Please design the lower half and chassis of an 85 mm ball toy for indoor floors. Datum: the ball's lowest point, z up, sizes in mm.

- Upper shell: meets yours at z 42.5. Its rebate is 82.9 across and 1.9 high. Its two bosses, 4.4 across, end at z 50 on radius 35, at -48° and 132°, for 2.2 x 6.5 tapping screws from below.
- Door: 57 x 33, centred, long side on x. A 6 wide tab hooks in at +x; the screw ear, 7.4 across, is at x -32.6, below an M2.5 lock nut.
- Two AA cells along x, axes at y ±7.4, z 20, with 0.3 thick contact plates.
- Steel plates 32 x 14.2 x 2, on edge from z 11.6, their lower corners cut so that the foot is 18 long and the full 32 starts 3.6 higher: four from y -16.2 outward, three from y 18.2.
- Drive deck: underside z 28.45, 2.2 screws at (±19.4, -17.6), (-11.5, 27.6), (18, 27.6).
- Laser holder: 12.8 wide, foot z 44.3, back 34.8 from the axis, facing -97°.

Loads: deck 30 N, upper shell 70 N upward. 50,000 a year.

One piece must be rolling face, cell bay and chassis, so I mould it in ABS. The wall is 1.7 mm, and plain ribs are 1.1 mm to limit sink marks outside.

A lip 1 mm thick and 1.8 mm high enters the upper shell's rebate with 0.25 mm of room all round. The two shell screws sit deep in wells, clear of the floor. Each well ends in a 1.4 mm seat, which leaves 5.1 mm of the screw for the upper boss.

The bay is 54.9 x 29.5 mm, with ribs behind which the contacts slide and slots in its roof for their tags. Ballast stands in open-topped pockets, each with two seat ribs. On the three-plate side, spacer ribs fill the inner place.

The lock nut drops into a hexagonal pocket from above, where the deck then shuts it in. Two hooked ribs hold the laser holder. The deck's four bosses are cored down to the wall, so that no thick plastic lies behind the rolling face.

The part in CadQuery (millimetres):

```python
"""Lower shell."""

import math
import cadquery as cq

BALL_R = 42.5
SEAM_Z = BALL_R
WALL = 1.7
INNER_R = BALL_R - WALL
MID_R = BALL_R - WALL / 2
SEAM_BREAK = 0.25
LAP_H = 1.8
LAP_R = 41.2
LAP_T = 1
DRAFT = 0.6
RIB = 1.1
PLATE = 1.3
PILOT_D, CLEAR_D, BOSS_D = 1.75, 2.4, 4.4
WELL_D, WELL_R = 4.8, 35
WELL_ANGLES = (-48, 132)
WELL_SEAT_Z = 48.6
WELL_TOP_Z = 50
BOSS_SOCKET = 0.8
CELL_Y = 7.4
BAY_L, BAY_W, BAY_Z, ROOF_Z = 54.9, 29.5, 27.4, 28.45
BAY_OUT_L, BAY_OUT_W = 57, 31.9
STRIP = 0.3  # the contacts' stock
CONTACT_W = 8.4
CONTACT_H = 11.4
TAG_W = 3.2
CONTACT_LAP = 0.9  # how far a rib laps over a contact
CONTACT_X = BAY_L / 2 - STRIP
DOOR_L, DOOR_W, DOOR_CORNER, DOOR_PLAY = 57, 33, 1.2, 0.15
LEDGE_W, LEDGE_RELIEF, RELIEF_X = 1.5, 0.6, 23.5
TAB_W = 6
TAB_WINDOW_Z = 17.2
EAR_X, EAR_D, EAR_NECK, EAR_SEAT_Z, EAR_TOP_Z = -32.6, 7.4, 6.4, 20.3, 21.8
M25_CLEAR = 2.7
NUT_AF = 5
NUT_Z, NUT_BOSS_D = 24.6, 9  # the pocket also takes the taller DIN 985 nut of 3.8
STEEL_T, STEEL_TOLERANCE = 2, 0.13  # EN 10131 strip
BALLAST_L = 32
BALLAST_Z = 11.6
BALLAST_TOP_Z = 25.8
BALLAST_Y, BALLAST_SEAT_X = 16.2, 6
BALLAST_STACKS = {-1: (0, 1, 2, 3), 1: (1, 2, 3)}  # the places that plates take on each side; the gap balances the motor
LEDGE_TOP_Z = 26  # where pockets, door ledge and ear boss end
LEAD_IN = 0.3
BASE_SCREWS = ((-19.4, -17.6), (19.4, -17.6), (-11.5, 27.6), (18, 27.6))  # round the ballast pockets
LASER_TURN = -7
HOLDER_W = 12.8
HOLDER_BACK_Y = -34.8
GUIDE_T = 1.1
GUIDE_LAP = 1.7
GUIDE_Z = 51
LEDGE_R = 38
SLOPE = math.tan(math.radians(DRAFT))


def polar(radius, angle):
    return radius * math.cos(math.radians(angle)), radius * math.sin(math.radians(angle))


WELLS = [polar(WELL_R, angle) for angle in WELL_ANGLES]


def ball(radius, z=SEAM_Z):
    """A sphere about the ball's centre."""
    return cq.Workplane().sphere(radius).rotate((0, 0, 0), (0, 0, 1), 110).translate((0, 0, z))


def post(d, root, end, at=(0, 0)):
    """A drafted boss or core pin from the height root to its free end, where it is d across."""
    height = abs(end - root)
    return cq.Solid.makeCone(d / 2 + height * SLOPE, d / 2, height, cq.Vector(*at, root), cq.Vector(0, 0, end - root))


def block(length, width, root, end, at=(0, 0), corner=0, turn=0):
    """A drafted rib or pocket, length x width at its free end."""
    height = abs(end - root)
    grow = height * SLOPE
    outline = cq.Sketch().rect(length + 2 * grow, width + 2 * grow)
    if corner:
        outline = outline.vertices().fillet(corner + grow)
    wall = (
        cq.Workplane(origin=(*at, root))
        .transformed(rotate=(0, 0, turn))
        .placeSketch(outline)
        .extrude(height, taper=DRAFT)
    )
    if end < root:
        wall = wall.mirror("XY", (0, 0, root))
    return wall


def pin(d, low, high, at=(0, 0)):
    """A plain pin or hole."""
    return cq.Solid.makeCylinder(d / 2, high - low, cq.Vector(*at, low))


def lead_in(d, mouth, way, at=(0, 0)):
    """The countersink at the mouth of a hole that runs up (1) or down (-1)."""
    return cq.Solid.makeCone(d / 2 + LEAD_IN, d / 2 - LEAD_IN, 2 * LEAD_IN, cq.Vector(*at, mouth), cq.Vector(0, 0, way))


def on_ball(radius, z):
    """Radius and height of the circle in which a level plane cuts a sphere about the ball's centre."""
    return math.sqrt(radius**2 - (z - SEAM_Z) ** 2), z


def door_plug(play, radius):
    """All that lies within the door's outline and outside a sphere."""
    ear = (
        cq.Workplane(origin=(EAR_X + EAR_D / 2, 0, -1))
        .rect(EAR_D, EAR_NECK + 2 * play)
        .extrude(LEDGE_TOP_Z)
    )
    return (
        cq.Workplane(origin=(0, 0, -1))
        .rect(DOOR_L + 2 * play, DOOR_W + 2 * play)
        .extrude(LEDGE_TOP_Z)
        .edges("|Z")
        .fillet(DOOR_CORNER + play)
        .union(ear)
        .cut(ball(radius))
    )


def lower_fittings():
    """What stands inside the lower shell."""
    # ledge behind the door
    fittings = block(DOOR_L + 2 * LEDGE_W, DOOR_W + 2 * LEDGE_W, 0, LEDGE_TOP_Z, corner=3).cut(ball(INNER_R - WALL))
    # ballast pockets, each with two seats
    for side, places in BALLAST_STACKS.items():
        face = BALLAST_Y + places[0] * STEEL_T
        inner, outer = BAY_W / 2, face + len(places) * (STEEL_T + STEEL_TOLERANCE) + 0.1
        middle, width = side * (inner + outer) / 2, outer - inner
        walls = block(BALLAST_L + 2 * PLATE + 0.4, width + PLATE, 0, BALLAST_TOP_Z, (0, middle + side * (PLATE / 2 + 0.1)), corner=0.6)
        pocket = block(BALLAST_L + 0.1, width + 1, LEDGE_TOP_Z, -1, (0, middle - side * 0.6))
        fittings = fittings.union(walls.cut(pocket))
        for x in (-BALLAST_SEAT_X, BALLAST_SEAT_X):
            fittings = fittings.union(block(RIB, width + 0.6, 0, BALLAST_Z, (x, middle + side * 0.3)))
            if places[0]:  # a spacer stands for the missing plate
                fittings = fittings.union(
                    block(RIB, face - inner - 0.3, BALLAST_Z, BALLAST_TOP_Z, (x, side * (inner + face - 0.3) / 2))
                )
    fittings = (
        fittings.union(block(BAY_OUT_L, BAY_OUT_W, 0, ROOF_Z, corner=1.5))
        .union(post(EAR_D + 2 * PLATE, 0, LEDGE_TOP_Z, (EAR_X, 0)))
        .union(post(NUT_BOSS_D, EAR_TOP_Z, ROOF_Z, (EAR_X, 0)))
    )
    for at in BASE_SCREWS:
        fittings = fittings.union(post(BOSS_D, 0, ROOF_Z, at))
        if at[1] > 0:  # those that stand free are tied to the wall
            fittings = fittings.union(block(RIB, 12, 0, LEDGE_TOP_Z, (at[0], at[1] + 7.5)))
    # screw wells, tied to the wall
    for at, angle in zip(WELLS, WELL_ANGLES):
        fittings = fittings.union(post(WELL_D + 2 * 1.2, 0, WELL_TOP_Z + BOSS_SOCKET, at))
        fittings = fittings.union(block(8, RIB, 20, SEAM_Z - 1, polar(WELL_R + 6, angle), turn=angle))
    # two ribs under the laser holder
    for x in (-HOLDER_W / 4, HOLDER_W / 4):
        rib = block(RIB, 3.2, 20, SEAM_Z + LAP_H - 0.01, (x, -LEDGE_R - 1.5))
        fittings = fittings.union(rib.rotate((0, 0, 0), (0, 0, 1), LASER_TURN))
    fittings = fittings.intersect(ball(MID_R - 0.3))
    # two hooked ribs take the laser holder; above the seam they stay inside the upper shell
    within = ball(INNER_R - 0.3).union(ball(MID_R - 0.3).intersect(pin(2 * BALL_R, 0, SEAM_Z - 1)))
    height = GUIDE_Z - 15
    grow = height * SLOPE
    x, y = HOLDER_W / 2 + 0.25, HOLDER_BACK_Y + 0.1
    inner, outer, hook = x - grow, x + GUIDE_T + grow, x - GUIDE_LAP - grow
    front, step, back = y + GUIDE_T - 9 - grow, y - grow, y + GUIDE_T + grow
    outline = [(outer, front), (outer, back), (hook, back), (hook, step), (inner, step), (inner, front)]
    for side in (-1, 1):
        guide = (
            cq.Workplane(origin=(0, 0, 15))
            .polyline([(side * px, py) for px, py in outline][::side])
            .close()
            .extrude(height, taper=DRAFT)
            .rotate((0, 0, 0), (0, 0, 1), LASER_TURN)
        )
        fittings = fittings.union(guide.intersect(within))
    # way for the door's tab
    window = cq.Workplane(origin=(BAY_L / 2 - 2, 0, 0)).box(8, TAB_W + 0.4, TAB_WINDOW_Z, centered=(False, True, False))
    way = cq.Workplane(origin=(DOOR_L / 2 + DOOR_PLAY, 0, 0)).box(4, TAB_W + 0.4, LEDGE_TOP_Z, centered=(False, True, False))
    return fittings.cut(window).cut(way)


def bay_room():
    """The cell bay, less the ribs behind which the contacts slide."""
    foot, rib_x = BAY_Z - CONTACT_H, CONTACT_X - RIB / 2 - 0.12
    edge = CELL_Y + CONTACT_W / 2
    room = block(BAY_L, BAY_W, -1, BAY_Z, corner=0.5)
    for end in (-1, 1):
        for side in (-1, 1):
            room = room.cut(block(RIB - 0.2, 6, BAY_Z + 0.5, foot, (end * (rib_x + 0.1), side * (edge - CONTACT_LAP + 3))))
            room = room.cut(block(2, 4, BAY_Z + 0.5, foot, (end * (rib_x + 1), side * (edge + 2.09))))
    between = 2 * CELL_Y - CONTACT_W
    room = room.cut(block(RIB - 0.2, between + 2 * CONTACT_LAP, BAY_Z + 0.5, foot, (-rib_x - 0.1, 0)))
    return room.cut(block(2, between - 0.18, BAY_Z + 0.5, foot, (-rib_x - 1, 0)))


rim = on_ball(BALL_R, SEAM_Z - SEAM_BREAK)
lip = LAP_R - LAP_T
foot = (lip - 0.1, SEAM_Z - math.sqrt(INNER_R**2 - (lip - 0.1) ** 2))  # the wall thickens from here up to the lip
half = math.sqrt(0.5)
shell = (
    cq.Workplane("XZ")
    .moveTo(0, 0)
    .threePointArc((BALL_R * half, SEAM_Z - BALL_R * half), rim)
    .lineTo(BALL_R - SEAM_BREAK, SEAM_Z)
    .lineTo(LAP_R + 0.03, SEAM_Z)
    .lineTo(LAP_R, SEAM_Z + LAP_H)
    .lineTo(lip, SEAM_Z + LAP_H)
    .lineTo(*foot)
    .threePointArc((INNER_R * half, SEAM_Z - INNER_R * half), (0, WALL))
    .close()
    .revolve(360, (0, 0, 0), (0, 1, 0))
    .union(lower_fittings())
)
# bay and door seat; the seat is relieved where the door's front swings
shell = shell.cut(bay_room())
front = cq.Workplane(origin=(RELIEF_X, -30, -2)).box(20, 60, 40, centered=False)
shell = shell.cut(door_plug(DOOR_PLAY, INNER_R - LEDGE_RELIEF).intersect(front))
shell = shell.cut(door_plug(DOOR_PLAY, INNER_R))
# door screw and its nut
shell = shell.cut(post(EAR_D + 2 * DOOR_PLAY, 8, EAR_TOP_Z, (EAR_X, 0)))
shell = shell.cut(pin(M25_CLEAR, EAR_SEAT_Z, LEDGE_TOP_Z, (EAR_X, 0)))
nut = (
    cq.Workplane(origin=(EAR_X, 0, ROOF_Z))
    .polygon(6, (NUT_AF + 0.1) / math.cos(math.radians(30)))
    .extrude(ROOF_Z - NUT_Z, taper=DRAFT)
    .mirror("XY", (0, 0, ROOF_Z))
)
shell = shell.cut(nut)
# slots for the contacts' tags
slots = cq.Workplane(origin=(0, 0, BAY_Z)).rarray(BAY_L - 0.8, 2 * CELL_Y, 2, 2).box(0.8, TAG_W + 0.3, 4)
shell = shell.cut(slots)
for at in BASE_SCREWS:  # cored down to the wall, so that the rolling face does not sink
    floor = SEAM_Z - math.sqrt(INNER_R**2 - (math.hypot(*at) + PILOT_D / 2) ** 2)
    shell = shell.cut(post(PILOT_D - (ROOF_Z - floor) * SLOPE, ROOF_Z, floor, at))
for at in WELLS:
    shell = (
        shell.cut(post(WELL_D, 10, WELL_SEAT_Z, at))
        .cut(pin(CLEAR_D, WELL_SEAT_Z, WELL_TOP_Z, at))
        .cut(pin(BOSS_D + 0.2, WELL_TOP_Z, WELL_TOP_Z + 1, at))
        .cut(lead_in(BOSS_D + 0.2, WELL_TOP_Z + BOSS_SOCKET, -1, at))
    )

result = shell
```
